Design the soft end of a vacuum gripper: it seals on smooth, lightly oiled work and lifts 0.48 kg at 60 kPa below atmosphere with a fourfold margin, on a flat 25 mm across that may tilt by 5 degrees and vary by 3 mm in height. It seats on a flat metal face 13.6 mm across, held by a hollow screw whose shoulder, 7.6 mm across, stands 2.4 mm out from that face and ends in a head 10 mm across and 1.5 mm thick; the head must pass in through the lip and never touch the work. We need 50,000 a year.

The lift needs 0.48 × 9.81 × 4 / 0.06 = 314 mm², a 20 mm circle. The lip is 22.7 mm across, and its 0.4 mm sealing land begins at 21.5 mm, so the seal encloses that area and still fits the flat.

Nitrile stands the oil. It is compression moulded in one piece, so skirt, hinge and return spring have no joints. The waist, 14 mm inside, lets the skirt rock and the screw's head through. One fold with walls of 0.7 to 0.9 mm gives an estimated 4 mm of stroke. It bulges to 19.2 mm inside, so the cup is stretched 37 percent to peel it off the core.

The floor is 3 mm thick against the 2.4 mm shoulder, a 20 percent squeeze that seals and grips. Its 7.3 mm hole stretches over the shoulder. At 14.5 mm tall, the cup keeps the screw's head 10.6 mm behind the lip.

CAD program (OpenSCAD, mm):

```openscad
// Bellows cup. Heights run from the lip, at Z = 0, up to the metal face that it seats on, at CUP_H.

$fn = 96;

LEAD_IN = 0.3;
CUP_H = 14.5;
LIP_D = 22.7;
LIP_H = 0.6;
LIP_R = 0.2;
LIP_LAND = 0.4;  // the flat that seals on the work, inside the rim's round
WAIST_D = 14.6;  // where skirt and fold would meet
WAIST_Z = 2.8;
CREST_D = 21.7;
CREST_Z = 4.2;
CREST_H = 0.9;
CREST_R = 0.5;
NECK_D = 15.2;
NECK_Z = 7.4;
NECK_CHAMFER = 0.9;
FOLD_R = 0.4;
INNER_R = 1;  // blends inside the cup
WAIST_BORE = 14;
WAIST_BORE_H = 1.7;
CREST_BORE = 20.2;  // where the inner walls would meet
CREST_BORE_Z = 4.4;
CUP_ROOM_D = 10.6;  // room for the screw's head
CUP_ROOM_Z = 8.1;
CUP_FLOOR = 3;
CUP_HOLE_D = 7.3;  // stretched 4 % over the screw's shoulder

function unit(v) = v / norm(v);
function point(corner) = [corner[0] / 2, corner[1]];

// The arc of radius r that rounds corner p between its neighbours a and b.
function fillet(a, p, b, r) =
    let (
        u = unit(a - p),
        v = unit(b - p),
        half = acos(u * v) / 2,
        centre = p + unit(u + v) * r / sin(half),
        from = p + u * r / tan(half) - centre,
        start = atan2(from[1], from[0]),
        sweep = sign(u[1] * v[0] - u[0] * v[1]) * (180 - 2 * half),
        steps = ceil(abs(sweep) * $fn / 360)
    )
    [for (i = [0 : steps]) centre + r * [cos(start + sweep * i / steps), sin(start + sweep * i / steps)]];

// A half section from corners [diameter, height] or [diameter, height, fillet radius].
module section(corners) {
    n = len(corners);
    polygon([
        for (i = [0 : n - 1])
            let (c = corners[i], p = point(c))
            each len(c) == 3
                ? fillet(point(corners[(i + n - 1) % n]), p, point(corners[(i + 1) % n]), c[2])
                : [p]
    ]);
}

CUP_OUTSIDE = [
    [LIP_D, 0, LIP_R],
    [LIP_D, LIP_H, LIP_R],
    [WAIST_D, WAIST_Z, FOLD_R],
    [CREST_D, CREST_Z - CREST_H / 2, CREST_R],
    [CREST_D, CREST_Z + CREST_H / 2, CREST_R],
    [NECK_D, NECK_Z, FOLD_R],
    [NECK_D, CUP_H - NECK_CHAMFER, FOLD_R],
    [NECK_D - 2 * NECK_CHAMFER, CUP_H],
];
CUP_INSIDE = [
    [CUP_HOLE_D, CUP_H],
    [CUP_HOLE_D, CUP_H - CUP_FLOOR, LEAD_IN],
    [CUP_ROOM_D, CUP_H - CUP_FLOOR, LEAD_IN],
    [CUP_ROOM_D, CUP_ROOM_Z, INNER_R],
    [CREST_BORE, CREST_BORE_Z, FOLD_R],
    [WAIST_BORE, WAIST_Z + WAIST_BORE_H / 2, INNER_R],
    [WAIST_BORE, WAIST_Z - WAIST_BORE_H / 2, INNER_R],
    [LIP_D - 2 * (LIP_R + LIP_LAND), 0],
];

rotate_extrude()
    section(concat(CUP_OUTSIDE, CUP_INSIDE));
```
